This ring frames the face of a small 24-hour watch and holds its crystal. It stays fixed. Heights count from the case ledge that it stands on.

- Case: bore 16.8 mm round the ring. The ledge runs inward to 13.7 mm across. The case's arched top rises 0.7 mm above the ledge at 12 and 6 o'clock, and 1.4 mm at the sides.
- Dial: 13.5 mm across, its face level with the ledge. It must not be touched, and its edge should be hidden. Its marks reach 12 mm across.
- Hands: up to 0.95 mm high, sweeping 11.8 mm across.
- Crystal: flat, 13.6 x 0.8 mm, in a nylon gasket with a wall of 0.35 mm and a height of 0.6 mm.
- Seal to the ledge: O-ring 14 x 0.6 mm.
- Water at 3 bar presses the crystal down with 45 N.
- A mark every two hours.
- Worn on the skin beside polished steel; 3,000 a year.

Polished 316 stainless steel suits skin and neighbours. The ring is turned from tube, groove included, with its lines milled afterwards.

It is a press fit: 16.85 mm in the 16.8 mm bore, held to h7 because the wall it grips is only 0.7 mm high in places. A 0.1 mm chamfer leads it in. Underneath, a groove 0.45 mm deep squeezes the O-ring by 25%.

The opening is 12.9 mm, so it covers the dial's edge by 0.3 mm and leaves the marks open. A 0.1 mm recess keeps it off the dial.

The crystal's ledge stands at 1.3 mm, 0.35 mm above the hands. The bore over it is 14.2 mm, which squeezes the gasket's wall from 0.35 to 0.3 mm. The top slopes outward and carries twelve V-shaped lines, 0.25 mm wide.

The part in OpenSCAD (millimetres):

```openscad
// Bezel. Stands on z = 0, with the O-ring's groove and a recess over the dial underneath.

$fn = 96;

THROAT_D = 13.7;
LEAD = 0.1;
SEAT_Z = 4.4;  // underside of the dial; the heights named _Z, and BEZEL_TOP, count from the outer face of the watch's back
DIAL_T = 0.4;
BEZEL_D = 16.8;
BEZEL_OPEN = 12.9;
BEZEL_Z = SEAT_Z + DIAL_T;
BEZEL_RIM_Z = 6.45;
BEZEL_TOP = 6.7;
BEZEL_LINES = 12;
LINE_W = 0.25;
BEZEL_PRESS = 0.05;  // interference in the case
DIAL_FREE = 0.1;  // room over the dial's rim
BEZEL_SEAL_D = 14;
GROOVE_W = 1;
GROOVE_DEEP = 0.45;
GASKET_D = 14.2;
CRYSTAL_Z = 6.1;

outer = (BEZEL_D + BEZEL_PRESS) / 2;
rim = BEZEL_RIM_Z - BEZEL_Z;
top = BEZEL_TOP - BEZEL_Z;
ledge = CRYSTAL_Z - BEZEL_Z;
slope = atan((top - rim) / (outer - GASKET_D / 2));

module bezel() {
    rotate_extrude()
        polygon([
            [THROAT_D / 2, 0],
            [BEZEL_SEAL_D / 2, 0], [BEZEL_SEAL_D / 2, GROOVE_DEEP],
            [BEZEL_SEAL_D / 2 + GROOVE_W, GROOVE_DEEP], [BEZEL_SEAL_D / 2 + GROOVE_W, 0],
            [outer - LEAD, 0], [outer, LEAD], [outer, rim], [GASKET_D / 2, top], [GASKET_D / 2, ledge],
            [BEZEL_OPEN / 2, ledge], [BEZEL_OPEN / 2, DIAL_FREE], [THROAT_D / 2, DIAL_FREE],
        ]);
}

// V-shaped hour lines
module line() {
    translate([0, 0, rim])
        rotate([45, slope, 0])
            cube([BEZEL_D - BEZEL_OPEN, LINE_W / sqrt(2), LINE_W / sqrt(2)], center = true);
}

module lines() {
    for (i = [0 : BEZEL_LINES - 1])
        rotate([0, 0, i * 360 / BEZEL_LINES])
            translate([outer, 0, 0])
                line();
}

difference() {
    bezel();
    lines();
}
```
